The sweeping surface of a robot vacuum's roller sits on an aluminium tube 18 mm in diameter and 160 mm long, turning at 1,100 rpm, anticlockwise as seen from the end away from its drive, with torque peaks of 0.2 N m. Measured from the tube's axis, the floor lies nominally at 20 mm (the housing floats, and its weight can lower the axis by 2 mm), comb teeth reach in to 20.6 mm and the housing's wall to 21.5 mm; dirt must be carried toward the middle of the length, where the air leaves. It also has to hold three bristle strips whose flexible feet are 2.4 mm wide under a 1.4 mm neck, 1.7 mm high, and it meets grit, hair and damp floors in 200,000 robots a year.

Beating blades must bend over grit and grip the floor, so the sleeve is rubber, cured directly onto the tube. The bond covers the tube's full length and needs no key for 0.2 N m.

The body is 26 mm across, a 4 mm layer. Three vanes rise from it to a radius of 19.95 mm, just short of the floor line and clear of the comb; the housing sinks the last 0.05 mm and sets them on the floor. They taper from 1.9 mm at the root to 1.2 mm at the tip, so the lower half of a vane shares the bend almost evenly instead of leaving most of it to the root.

Each vane twists by 60° from the middle to either end. The ends lead, so the chevron sweeps dirt inward and puts the vane on the floor bit by bit instead of all at once. Fitted end for end, it would sweep dirt outward.

Between the vanes run three dovetail grooves with the same twist, for the bristle strips. They leave 1.5 mm of rubber over the tube and stop 1 mm short of each end. The mould opens in three jaws along the vanes.

The model, in build123d:

```python
"""Roller sleeve. The tube's axis is z; the drive is at the -z end, and seen from +z the roller turns anticlockwise."""

from build123d import *

ROLLER_D = 40
ROLLER_L = 160
TUBE_D = 18
SLEEVE_OD = 26
VANE_TWIST = 60
STRIP_NECK = 0.7
STRIP_FOOT = [(SLEEVE_OD / 2 - 0.8, -STRIP_NECK), (SLEEVE_OD / 2 - 2.5, -1.2), (SLEEVE_OD / 2 - 2.5, 1.2), (SLEEVE_OD / 2 - 0.8, STRIP_NECK)]  # of a bristle strip, in section


def polygon(*corners, radius=0):
    """A third number on a corner is a radius of its own."""
    points = [tuple(corner)[:2] for corner in corners]
    area = sum(a[0] * b[1] - b[0] * a[1] for a, b in zip(points, points[1:] + points[:1]))
    with BuildSketch() as outline:
        Polygon(*(points if area > 0 else points[::-1]), align=None)
        if radius:
            fillet(outline.vertices(), radius)
        for x, y, own in (corner for corner in corners if len(corner) == 3):
            fillet(outline.vertices().sort_by_distance((x, y, 0))[0], own)
    return outline.sketch


def spun(*section):
    """A section in radius and height, revolved about z; the seam lies toward +y."""
    with BuildPart() as ring:
        revolve(Plane.YZ * polygon(*section), Axis.Z)
    return ring.part


def ring(bore, outside, z0, z1):
    return spun((bore / 2, z0), (outside / 2, z0), (outside / 2, z1), (bore / 2, z1))


def chevron(section):
    """A section twisted from the roller's middle toward both ends, so that it gathers dirt to the middle."""
    half = Solid.extrude_linear_with_rotation(section.face(), (0, 0, 0), (0, 0, ROLLER_L / 2 - 1), VANE_TWIST)
    return half + half.mirror(Plane.XY)


tip = ROLLER_D / 2 - 0.05
with BuildPart() as sleeve:
    add(ring(TUBE_D, SLEEVE_OD, -ROLLER_L / 2, ROLLER_L / 2))
    with PolarLocations(0, 3, start_angle=-VANE_TWIST / 2):
        add(chevron(polygon((SLEEVE_OD / 2 - 1, -1), (tip, -0.6), (tip, 0.6), (SLEEVE_OD / 2 - 1, 1))))
    with PolarLocations(0, 3, start_angle=60 - VANE_TWIST / 2):  # dovetail grooves for the bristle strips
        add(chevron(polygon(*STRIP_FOOT, (SLEEVE_OD / 2 + 1, STRIP_NECK), (SLEEVE_OD / 2 + 1, -STRIP_NECK))), mode=Mode.SUBTRACT)

result = sleeve.part
```
